Where a soldering machine's hot and cool chambers meet, either of two flaps closes the passage. This seal runs along the top of the passage.

- It sits on the lower edge of a 2 mm steel sheet that lies on the closing plane. The edge is the datum: z = 0.
- A shut flap's top edge is at z = -21. Its face stops 0.5 mm before the closing plane, from one side or the other.
- Seals on the side posts start at the upper corners, x = ±200, and must reach the flap's side edges at x = ±168. One profile for top and sides is wanted, and no gap in the corners.
- Boards pass below z = -80.
- Inert vapour, up to 200 °C; thousands of closings.
- 25 sets a year, without a mould.

Fluoroelastomer (FKM) bears the heat and the fluid. An extruded profile needs only a simple die, which suits 25 sets, and the same stock serves top and sides.

A channel 8 mm deep grips the sheet's edge and is bonded there. From it a lip reaches 37.5 mm. At the sides that is 5.5 mm more than the 32 mm to the flap's edge; at the top it overlaps the flap by 16.5 mm and stays well above passing boards.

The lip tapers from 2.4 to 1.6 mm, so it bends softly, and ends in a bead 4 mm thick. The bead stands 2 mm to each side of the closing plane, so at the sides a flap that stops 0.5 mm before it presses the bead 1.5 mm aside, from either side.

The top sets the bead's size. There the flap's top edge meets the lip 21 mm down, where it still stands 0.97 mm from the closing plane, and pushes it 0.47 mm aside; that alone swings the bead about 1.1 mm. A 2.8 mm bead, enough for the sides, would then stand some 0.2 mm clear of the flap and leave a gap at the upper corners. The 4 mm bead still stands 0.9 mm from the plane, 0.4 mm more than the flap's face, so the flap presses it on to the same 1.5 mm, and it bears at top and sides alike. The side seals are cut from this stock too, so their designer is asked to draw the same 4 mm bead.

Both ends are mitred at 45° through the corners at x = ±200, where the side seals meet it.

The part in CadQuery (millimetres):

```python
"""Lintel seal. Here z runs along the seal, from the corner at the brief's x = 200 (z = 0) to the one at x = -200 (z = 400), and x, the section's u, points down from the sheet's edge. Start (-1) and end (1) are mitred through these corners, so the channel reaches 8 past each."""

import cadquery as cq

WALL = 2
JAMB_X = 200
SEAL_GRIP, SEAL_CHEEK = 8, 1.5  # each lip profile has a channel that is pushed and bonded over a sheet's edge
DOOR_LIP = 37.5
DOOR_LIP_T = (2.4, 1.6)
BEAD = 4  # at 2.8 the flap's top edge, which pushes the lip aside, would lift the bead off the flap


def both_sides(half):
    return half + [(u, -v) for u, v in half[::-1]]


def seal_channel():
    """One half of the channel that grips a sheet, whose edge lies at u = 0; the lip grows from its last point."""
    outside = WALL / 2 + SEAL_CHEEK
    return [(0, WALL / 2), (-SEAL_GRIP, WALL / 2), (-SEAL_GRIP, outside), (WALL, outside)]


def bead(reach):
    thin = DOOR_LIP_T[1] / 2
    return [(reach - BEAD, thin), (reach - BEAD / 2 - thin, BEAD / 2), (reach - BEAD / 2 + thin, BEAD / 2), (reach, thin)]


def door_seal_section():
    return both_sides([*seal_channel(), (2 * WALL, DOOR_LIP_T[0] / 2), *bead(DOOR_LIP)])


section = door_seal_section()
length = 2 * JAMB_X
spare = 2 * SEAL_GRIP  # the blank runs past both mitres

# the 45 degree mitres pass through the corners and meet at x = length / 2
mitres = (
    cq.Workplane("XZ")
    .polyline([(-spare, -spare), (length / 2, length / 2), (-spare, length + spare)])
    .close()
    .extrude(2 * WALL + SEAL_CHEEK, both=True)
)

seal = (
    cq.Workplane("XY", origin=(0, 0, -spare))
    .polyline(section)
    .close()
    .extrude(length + 2 * spare)
    .intersect(mitres)
)

result = seal
```
